At the top of a telescopic shaft that turns a robot's tool, this piece joins an aluminium tube to a universal joint. Take the tube's end face as datum. Below it the tube is bored 20.1 mm for 16 mm, and is 22.2 mm outside. The joint's hub face stands 3 mm above the datum; its bore is 8 mm and 11 mm deep, with a 3 mm cross pin 5.5 mm from that face. When the shaft shuts, an inner tube rises to 11 mm below the datum, and a screw head of 7 mm diameter stands 4 mm out of it. The joint must carry 5 Nm, reversing, and about 240 N of pull. Sixty a year, in a dry, closed place.

The narrow end sets the material. An 8 mm stub with a 3 mm cross hole sees about 5,000 / 68 = 74 MPa of shear at 5 Nm, so I choose stainless 303, which turns well and needs no coating.

A spigot of 20.02 mm enters the tube for 10 mm and is bonded. Its 629 mm² of joint carries the torque at 5,000 / 10 / 629 = 0.8 MPa. A 3 mm collar, slightly smaller than the tube, sets the depth and meets the hub's face.

The upper stub is 7.975 mm and 10.5 mm long, so it stops short of the bore's floor. Retaining compound takes the reversing torque, and the pin in its reamed hole secures the joint.

The spigot is hollowed 14 mm wide and 7 mm deep. The screw head enters it by 3 mm when the shaft shuts, with 4 mm to spare, and the hollow saves about 9 g.

The model, in FreeCAD:

```python
"""Tube plug."""

import FreeCAD as App
import Part
from FreeCAD import Vector

YOKE_BORE = 8
YOKE_GRIP = 11
YOKE_PIN = 3
OUTER_D = 22.225
PLUG_COLLAR, PLUG_GRIP, PLUG_SEAT, PLUG_HOLLOW = 3, 10, (20.1, 16), (14, 7)
BOND = 0.025
X = Vector(1, 0, 0)
EDGE = 0.5  # chamfer


def plug_section():
    top, spigot, (hollow, deep) = PLUG_COLLAR + YOKE_GRIP - 0.5, PLUG_SEAT[0] - 0.08, PLUG_HOLLOW
    collar_r = (OUTER_D - 0.6) / 2
    yoke_r = (YOKE_BORE - BOND) / 2
    points = [
        (0, deep - PLUG_GRIP),
        (hollow / 2, deep - PLUG_GRIP),
        (hollow / 2, -PLUG_GRIP),
        (spigot / 2 - EDGE, -PLUG_GRIP),
        (spigot / 2, -PLUG_GRIP + EDGE),
        (spigot / 2, 0),
        (collar_r, 0),
        (collar_r, PLUG_COLLAR - EDGE),
        (collar_r - EDGE, PLUG_COLLAR),
        (yoke_r, PLUG_COLLAR),
        (yoke_r, top - EDGE),
        (yoke_r - EDGE, top),
        (0, top),
    ]
    return Part.Face(Part.makePolygon([Vector(r, 0, z) for r, z in points + points[:1]]))


piece = plug_section().revolve(Vector(0, 0, 0), Vector(0, 0, 1), 360)
pin_hole = Part.makeCylinder(YOKE_PIN / 2, YOKE_BORE, Vector(YOKE_BORE / 2, 0, PLUG_COLLAR + YOKE_GRIP / 2), -X)

result = piece.cut(pin_hole)
Part.show(result)
```
